This shaft carries a rover's rocking rear axle. It is fixed to the axle's cross plate and turns in two ball bearings ahead of it.

From the plate's front face, forwards: the rear bearing starts at 7 mm and the front one ends at 32 mm. Both have a 10 mm bore and an inner ring 13.6 mm across, with a spacer between the rings. An 8.4 mm washer, 1.6 mm thick, and an M8 locknut, 9.2 mm high, clamp the rings from the front. The plate is 3.04 mm thick, with a 10.2 mm centre hole and four 3.4 mm holes on a 22 mm circle, open from behind. Fixed screw heads on a 35 mm circle reach back to 5.6 mm.

When a wheel hits a door frame, the shaft is bent by 16.3 N·m. Dry rooms; 1,000 a year.

Bending at the rear bearing settles the material. On the 10 mm journal, 16.3 N·m gives 32 × 16,300/(π × 10³) = 166 MPa, which stainless steel 303 bears, with a yield of about 240 MPa. It also turns well and needs no coating.

Journal, shoulder and thread are turned in one chucking, so they run true. A 12.5 mm shoulder ends at 7 mm and touches only the inner ring. The journal stops at 31.7 mm, 0.3 mm short of the front ring's face, so the washer bears on the ring and not on the shaft. A 6.2 mm relief lets the M8 thread run out, and the end at 44 mm stands just past the locknut.

At the back, a 10 mm spigot centres the shaft in the plate. The flange is 30 mm across and tapped M3 for screws from behind. At 4 mm thick it stays 1.6 mm clear of the fixed heads.

CAD program (CadQuery, mm):

```python
"""Pivot shaft. A flanged journal, j6 in its bearings, with an M8 end; it is piloted in the axle's cross plate, whose front face is z = 0"""

import cadquery as cq

PLATE = 3.04
M3 = 3
M8 = 8
PIVOT_D, PIVOT_FLANGE_D, PIVOT_FLANGE, PIVOT_CIRCLE, PIVOT_SHOULDER_D = 10, 30, 4, 11, 12.5
PIVOT_SHOULDER, PIVOT_NUT, PIVOT_END, PIVOT_RELIEF = 7, 32, 44, (6.2, 2)
PIVOT_JOURNAL_END = PIVOT_NUT - 0.3


def turned(profile):
    """Revolves (radius, z) points about z."""
    return cq.Workplane("XZ").polyline(profile).close().revolve(360, (0, 0), (0, 1))


journal, end, neck = PIVOT_D / 2, PIVOT_JOURNAL_END, PIVOT_RELIEF[0] / 2
shaft = turned([(0, -PLATE), (journal - 0.3, -PLATE), (journal, 0.3 - PLATE), (journal, 0), (PIVOT_FLANGE_D / 2, 0), (PIVOT_FLANGE_D / 2, PIVOT_FLANGE), (PIVOT_SHOULDER_D / 2, PIVOT_FLANGE),
                (PIVOT_SHOULDER_D / 2, PIVOT_SHOULDER), (journal, PIVOT_SHOULDER), (journal, end - 0.3), (journal - 0.3, end), (neck, end), (neck, end + PIVOT_RELIEF[1]),
                (M8 / 2, end + PIVOT_RELIEF[1]), (M8 / 2, PIVOT_END - 0.8), (M8 / 2 - 0.8, PIVOT_END), (0, PIVOT_END)])
holes = cq.Workplane("XY").polarArray(PIVOT_CIRCLE, 45, 360, 4).circle(M3 / 2).extrude(PIVOT_FLANGE, both=True)

result = shaft.cut(holes)
```
